A hand truck's handle pivots on a 15.9 mm steel pin that passes through each side rail, and this part fills the rail there, so that the pin's inner end has a bearing and the screws beside it can clamp without crushing the rail. The rail is an aluminium channel, 32 mm high inside and 17.5 mm deep from its web to the edges of its flanges; measured from the pin's axis, M6 screws cross it 38 mm ahead and 38 mm behind, with their nuts on the open side, and a cross member fills the rail from 60 mm behind. The pin's end presses with up to 2 kN along the rail, the truck is left out in rain, and 6,000 are needed a year.

The part has to be solid, because two screws clamp through it and a pin bears in it. I make it from 6063-T6, extruded to the channel's own shape: 17.5 mm deep, so it ends flush with the flanges, and 31.6 mm high, which leaves 0.4 mm to slide it in. After that it needs only sawing, drilling and anodising.

The pin's hole is 16.25 mm, which leaves 0.35 mm of play. That is looser than a free running fit, but the pin also passes through the rail's own hole, and the two needn't line up exactly. Over the full depth the pressure is 2,000 / (15.9 x 17.5) = 7 MPa, so no bush is needed. The screw holes are 6.6 mm, 38 mm to each side.

It runs from 70 mm ahead of the pin to 59 mm behind, 129 mm in all, and so stops 1 mm short of the cross member.

The model, in FreeCAD:

```python
"""Lock filler. Carries the trunnion's inner end and the lock screws' nuts."""

import FreeCAD as App
import Part
from FreeCAD import Vector

M6_HOLE = 6.6
RAIL_H, RAIL_W, RAIL_FLANGE = 38, 25, 3
RAIL_Y = 147
GROOVE, RAIL_WEB = 3, 4.5
INNER_Y = RAIL_Y - RAIL_W
FLOOR_Y = RAIL_Y - GROOVE - RAIL_WEB
CHANNEL_H = RAIL_H - 2 * RAIL_FLANGE
MEMBER_H = CHANNEL_H - 0.4
FILLER_FROM, FILLER_TO = -70, 59
TRUNNION_HOLE = 16.25
LOCK_BOLT = 38

# A solid bar that fills the rail, so that bolts clamp through metal.
depth = FLOOR_Y - INNER_Y
bar = Part.makeBox(
    FILLER_TO - FILLER_FROM, depth, MEMBER_H, Vector(FILLER_FROM, 0, -MEMBER_H / 2)
)
bar = bar.makeFillet(1, [e for e in bar.Edges if e.BoundBox.XLength > 1])

holes = [
    Part.makeCylinder(diameter / 2, depth + 2, Vector(x, -1, 0), Vector(0, 1, 0))
    for x, diameter in [(-LOCK_BOLT, M6_HOLE), (LOCK_BOLT, M6_HOLE), (0, TRUNNION_HOLE)]
]

result = bar.cut(holes)
Part.show(result)
```
